A spray head hangs under the drone's arm on a stalk that swings by hand. Two equal cheeks, one on each side, carry its pivot. You design the cheek.

Take the inner of two M4 clamp bolts as datum. The second bolt sits 21 mm outward at the same height. The stalk's M4 pivot bolt is 9 mm outward and 38 mm down. The clamp's lugs are 28 mm wide, and so is the stalk, which must be gripped between the cheeks so that friction holds its angle.

Stalk and head weigh 0.5 kg, and the head is 191 mm from the pivot. In work the stalk leans 45° outward from straight down. Allow for a 5 g knock in any direction, so 25 N at the head. Pesticide drips on everything here. 8,000 cheeks a year.

Lugs and stalk are equally wide, so the cheek can be a flat plate with no joggle. When the pivot bolt is tightened, the plates spring in slightly and grip the stalk.

A sideways knock is the worst case. It makes 25 N x 191 mm = 4.8 N m, which the two cheeks carry as a pull and a push 31 mm apart, about 155 N each. I cut the plate from 3 mm sheet. Beside its slot two strips remain, each at least 9 mm wide, so that pull makes under 3 MPa. Sideways bending adds 12.5 N x 38 mm / 40 mm³ = 12 MPa at the clamp bolts. As the stalk leans 45°, the pull also bends each cheek in its own plane: 155 N x sin 45° x 38 mm / 450 mm³ = 9 MPa. Together that is about 24 MPa, still far below yield. The thickness is there for handling and for bearing under the bolt heads.

The outline is 35 mm wide at the clamp and tapers to 20 mm at the pivot. The three holes are 4.2 mm, close on the bolts so that the stalk doesn't rattle. The slot, 18 x 9 mm, saves about a gram.

5052 resists the chemicals and is anodised. Laser cutting needs no tool, and nothing has to be bent.

CAD program (CadQuery, mm):

```python
"""Stalk cheek. The origin lies 8 mm inward of the inner clamp bolt and 30 mm above it; x points outward, y up."""

import cadquery as cq

PINCH_X = (-26, 8, 29)
PINCH_Z = -30
PLATE_T = 3
STALK_PIVOT = (17, -68)

(_, inner, outer), (x, z) = PINCH_X, STALK_PIVOT

cheek = (
    cq.Workplane("XY")
    .polyline([
        (inner - 7, PINCH_Z + 6),
        (outer + 7, PINCH_Z + 6),
        (outer + 7, PINCH_Z - 8),
        (x + 8, z - 8),
        (x - 8, z - 8),
        (inner - 7, PINCH_Z - 8),
    ])
    .close()
    .extrude(PLATE_T)
)
cheek = cheek.edges("|Z").edges("not >Y").fillet(6)
cheek = cheek.edges("|Z").edges(">Y").fillet(4)

holes = (
    cq.Workplane("XY")
    .pushPoints([(inner, PINCH_Z), (outer, PINCH_Z), STALK_PIVOT])
    .circle(2.1)
    .extrude(PLATE_T)
)
slot = cq.Workplane("XY").center(x + 1, z + 21).slot2D(18, 9, 90).extrude(PLATE_T)

result = cheek.cut(holes).cut(slot)
```
